Design the sliding gear of a small overload clutch; it must give way when a child forces a servo's wheel. Heights are from the gear's underside.

- It slides and, when slipping, turns on a 3.2 mm brass sleeve.
- Its driver has 11 teeth, module 0.3, shifted by +0.4, 6.5 mm away, from −0.5 to 2.9 mm.
- Its upper face, at 2.4 mm, meets six dogs that hang 0.25 mm below that plane, between radii 2.6 and 3.4 mm. At 3 mm radius they have 0.7 mm flat tips and 40° ramps.
- A coil spring, 4.2 mm across, pushes it up with 7.4 N. It stands on a flange at −0.7 mm and needs 2.5 mm of length.
- Slipping moves the gear down by 0.25 mm; a neighbour lies at −0.5 mm.
- Torque at slip: 33 N·mm. Greased, indoors, 30,000 a year.

The spring is longer than the gap under the gear, so it has to stand inside it. A seat 4.5 mm across and 1.8 mm deep gives it 2.5 mm and leaves a web of 0.6 mm, which slides on the sleeve with 0.04 mm of play. That guide is short, and the ring of dogs has to help keep the gear square.

The notches copy the dogs with 0.1 mm of room at each end and 0.05 mm in depth. They begin at 2.5 mm radius, outside the spring's seat, so they don't weaken the web.

At 6.5 mm centres the driver needs 32 teeth, shifted by −0.23. The slip torque puts 33 / 4.84 = 6.8 N on them. The shift and 0.05 mm of backlash make them thinner than standard teeth, so their form factor is about 0.27 instead of 0.36, and their roots see 6.8 / (2.4 × 0.3 × 0.27) = 35 MPa. Moulded acetal, which yields at about 60 MPa, bears that and slides well on greased brass. The gate lies in a well in the underside, so its stub doesn't stand proud.

The model, in CadQuery:

```python
"""Clutch wheel."""

import math
import cadquery as cq

STAGES = [(0.2, 9, 31), (0.25, 9, 43), (0.3, 11, 32), (0.4, 8, 24)]
PRESSURE_ANGLE, SHIFT, PINION_ADDENDUM, TIP_CLEARANCE = 20, 0.4, 0.95, 0.2  # the last three in modules
BACKLASH = 0.05  # comes off the wheels' teeth
MOTOR_CENTRES, GEAR_CENTRES = 4, 6.5
RUN = 0.04
GATE_WELL_D = 1.5
GATE_WELL_H = 0.3
CLUTCH_GATE_R = 3.45
SLEEVE_D = 3.2
SPRING_D = 4.2
CLUTCH_FACE = 2.4
CLUTCH_WEB = 0.6
DOGS, DOG_R0, DOG_R1, DOG_H, DOG_TIP, DOG_RAMP = 6, 2.6, 3.4, 0.25, 0.7, 40  # tip and ramp at the mean radius


def polar(radius, angle):
    return radius * math.cos(angle), radius * math.sin(angle)


def gear_radii(stage):
    """Profile shift, tip radius and root radius of a stage's pinion and of its wheel; the wheel's shift suits the centres."""
    module, small, large = STAGES[stage]
    centres = GEAR_CENTRES if stage else MOTOR_CENTRES
    shift = centres / module - (small + large) / 2 - SHIFT
    pinion_tip, wheel_tip = module * (small / 2 + SHIFT + PINION_ADDENDUM), module * (large / 2 + shift + 1)
    room = centres - TIP_CLEARANCE * module
    return (SHIFT, pinion_tip, room - wheel_tip), (shift, wheel_tip, room - pinion_tip)


def teeth_sketch(stage, pinion):
    """Involute teeth with round roots; the first tooth points along +x."""
    module, count = STAGES[stage][0], STAGES[stage][1 if pinion else 2]
    shift, tip, root = gear_radii(stage)[0 if pinion else 1]
    alpha, step = math.radians(PRESSURE_ANGLE), 2 * math.pi / count
    base, thinning = module * count / 2 * math.cos(alpha), 0 if pinion else BACKLASH / module
    foot = max(base, root + 0.35 * module)

    def half(radius):
        roll = math.acos(base / radius)
        return (math.pi / 2 + 2 * shift * math.tan(alpha) - thinning) / count + math.tan(alpha) - alpha - math.tan(roll) + roll

    flank = [(r, half(r)) for r in (foot, 0.6 * foot + 0.4 * tip, tip)]
    teeth = cq.Workplane("XY").moveTo(*polar(foot, -half(foot)))
    for turn in (k * step for k in range(count)):
        rising, falling = ([polar(r, turn + side * a) for r, a in flank] for side in (-1, 1))
        teeth = (
            teeth.threePointArc(rising[1], rising[2])
            .threePointArc(polar(tip, turn), falling[2])
            .threePointArc(falling[1], falling[0])
            .threePointArc(polar(root, turn + step / 2), polar(foot, turn + step - half(foot)))
        )
    return teeth.close()


def gate_well(radius):
    """The well in a wheel's underside in which its gate breaks off."""
    return cq.Workplane(
        obj=cq.Solid.makeCone(GATE_WELL_D / 2, GATE_WELL_D / 2 - GATE_WELL_H / 2, GATE_WELL_H, pnt=cq.Vector(radius, 0, 0))
    )


def dog(z, grow=0):
    """One clutch tooth that hangs under height z; it widens with the radius, so that its ramps bear along their whole length."""
    run, mean = 1 / math.tan(math.radians(DOG_RAMP)), (DOG_R0 + DOG_R1) / 2
    root, height = DOG_TIP / 2 + DOG_H * run, DOG_H + grow / 2
    inner, outer = DOG_R0 - grow, DOG_R1 + grow

    def section(radius):
        wide, narrow = root * radius / mean, (root - height * run) * radius / mean
        return [(-wide, z), (-narrow, z - height), (narrow, z - height), (wide, z)]

    return (
        cq.Workplane("YZ", origin=(inner, 0, 0))
        .polyline(section(inner))
        .close()
        .workplane(offset=outer - inner, origin=(inner, 0, 0))
        .polyline(section(outer))
        .close()
        .loft(ruled=True)
    )


notch, well, seat = dog(CLUTCH_FACE, 0.1), gate_well(CLUTCH_GATE_R), CLUTCH_FACE - CLUTCH_WEB
wheel = (
    teeth_sketch(2, False)
    .moveTo(0, 0)
    .circle((SLEEVE_D + RUN) / 2)
    .extrude(CLUTCH_FACE)
    .cut(cq.Workplane("XY").circle(SPRING_D / 2 + 0.15).extrude(seat))  # seat of the spring
    .edges(cq.selectors.NearestToPointSelector((0, 0, 0)))
    .chamfer(0.3)
)
for k in range(DOGS):
    wheel = wheel.cut(notch.rotate((0, 0, 0), (0, 0, 1), k * 360 / DOGS))

result = wheel.cut(well)
```
